- Carries a six-axis robot arm between the two side beams of a lifting platform; 100 a year.
- Datum: the arm's vertical axis, x forward, and the underside of the 3 mm cover sheet that lies between plate and arm.
- Arm foot: 120 mm across, 50 mm cable bore, four M8 threads on a 106 mm circle at 45°, two 6 mm dowels on the same circle, in front and behind.
- Beams: upright steel blades, inner faces at ±218 mm, ending at x = 21. Each has 9 mm holes at x = -57 and 9, a 6 mm dowel hole at x = -39 and a dowel slot at x = -9, all 10 mm below the datum face.
- Platform skin: inside face at x = 74. Its front corners are cut, on the outside from (21, ±250) to (76, ±155).
- A terminal block hangs underneath, on two M4 screws at x = -47, y = -121 and -69.
- Loads: 107 N m in any direction, and 160 N of weight.

The arm's moment has to cross 436 mm to the beams without letting the foot tilt. I use 20 mm 6061-T6 plate, laser-cut and anodised. At the weakest section, through the cable bore and dowel holes, 74 mm of width remain. Half the moment plus the weight makes 71 N m there, or about 14 MPa, so the thickness serves stiffness and the edge threads.

Those threads are M8, 17 mm deep, two in each side, with 6 mm of plate above and below. A forward moment loads each with about 53 N m/66 mm = 0.8 kN. Two dowel holes a side fix the position. The side edges are milled where the beams seat, because they set the beams' distance.

The plate reaches from x = -69 to 67, and its front corners are cut to follow the skin. The foot's screws come from below through 9 mm holes, so the arm lifts off upward.

The model, in CadQuery:

```python
"""Arm plate. Drawn with the arm's axis at x = 279 and the plate's underside on z = 0; the brief's datum face is its top, z = 20."""

import math
import cadquery as cq

PITCH = {2: 0.4, 2.5: 0.45, 3: 0.5, 4: 0.7, 5: 0.8, 6: 1, 8: 1.25, 10: 1.5, 12: 1, 16: 1.5}  # M12 and M16 are the fine threads of switches and glands
CLEAR = {2: 2.4, 2.5: 2.9, 3: 3.4, 4: 4.5, 5: 5.5, 6: 6.6, 8: 9, 10: 11}
DOWEL = 6  # m6, in holes reamed H7
EAR = 12
DECK_W = 500
CORNER_Y = 95
SLOT_Y = 221
BEAM_T = 6
BEAM_END = 300
BEAM_Y = SLOT_Y - BEAM_T / 2
BEAM_PIN = 14
ARM_PLATE_X, ARM_PLATE_T, ARM_PLATE_SCREWS, ARM_PLATE_DOWELS = (210, 346), 20, (222, 288), (240, 270)
TERMINAL, TERMINAL_AT = (40, 22, 24), (232, -95)
ARM_X = 279
FOOT_PCD = 106
FOOT_BORE = 50
DIAGONALS = (45, 135, 225, 315)


def mirrored(points):
    """Corners on one side of the u axis, followed by their mirror images."""
    return points + [(u, -v) for u, v in reversed(points) if v]


def polar(pcd, angles):
    return [(pcd / 2 * math.cos(math.radians(a)), pcd / 2 * math.sin(math.radians(a))) for a in angles]


def cutter(points):
    """A turned shape, given by diameters and heights, to take out of the piece."""
    profile = [(d / 2, z) for d, z in points]
    return cq.Workplane("XZ").polyline(profile).close().revolve(360, (0, 0), (0, 1)).val()


def drilled(d, depth):
    """A blind hole; it ends in the drill's point."""
    return cutter([(0, 0.3), (d, 0.3), (d, -depth), (0, -depth - 0.3 * d)])


def tapped(m, depth):
    """A blind thread, plain at its major diameter and drilled three pitches deeper."""
    core, end = m - PITCH[m], depth + 3 * PITCH[m]
    return cutter([(0, 0.3), (m, 0.3), (m, -depth), (core, -depth), (core, -end), (0, -end - 0.3 * core)])


def placed(tool, plane, points):
    """The tool at each of the points of a plane whose normal leaves the piece."""
    return cq.Workplane(plane).pushPoints(points).eachpoint(lambda loc: tool.moved(loc), True)


def ear_holes(length):
    return [(0, side * (length + EAR) / 2) for side in (-1, 1)]


def make_arm_plate():
    rear, front = ARM_PLATE_X
    plate = (
        cq.Workplane("XY")
        .polyline(mirrored([(front, DECK_W / 2 - CORNER_Y - 5), (BEAM_END, BEAM_Y), (rear, BEAM_Y)]))
        .close()
        .extrude(ARM_PLATE_T)
        .faces(">Z")
        .workplane(origin=(ARM_X, 0, ARM_PLATE_T))
        .hole(FOOT_BORE)
        .pushPoints(polar(FOOT_PCD, DIAGONALS))
        .hole(CLEAR[8])
        .pushPoints(polar(FOOT_PCD, (0, 180)))
        .hole(DOWEL)
    )

    underside = cq.Plane(origin=(*TERMINAL_AT, 0), xDir=(1, 0, 0), normal=(0, 0, -1))
    plate = plate.cut(placed(tapped(4, 9), underside, ear_holes(TERMINAL[0])))

    for side in (-1, 1):
        edge = cq.Plane(origin=(0, side * BEAM_Y, ARM_PLATE_T / 2), xDir=(1, 0, 0), normal=(0, side, 0))
        plate = plate.cut(placed(tapped(8, 17), edge, [(x, 0) for x in ARM_PLATE_SCREWS]))
        plate = plate.cut(placed(drilled(DOWEL, BEAM_PIN + 1), edge, [(x, 0) for x in ARM_PLATE_DOWELS]))
    return plate


result = make_arm_plate()
```
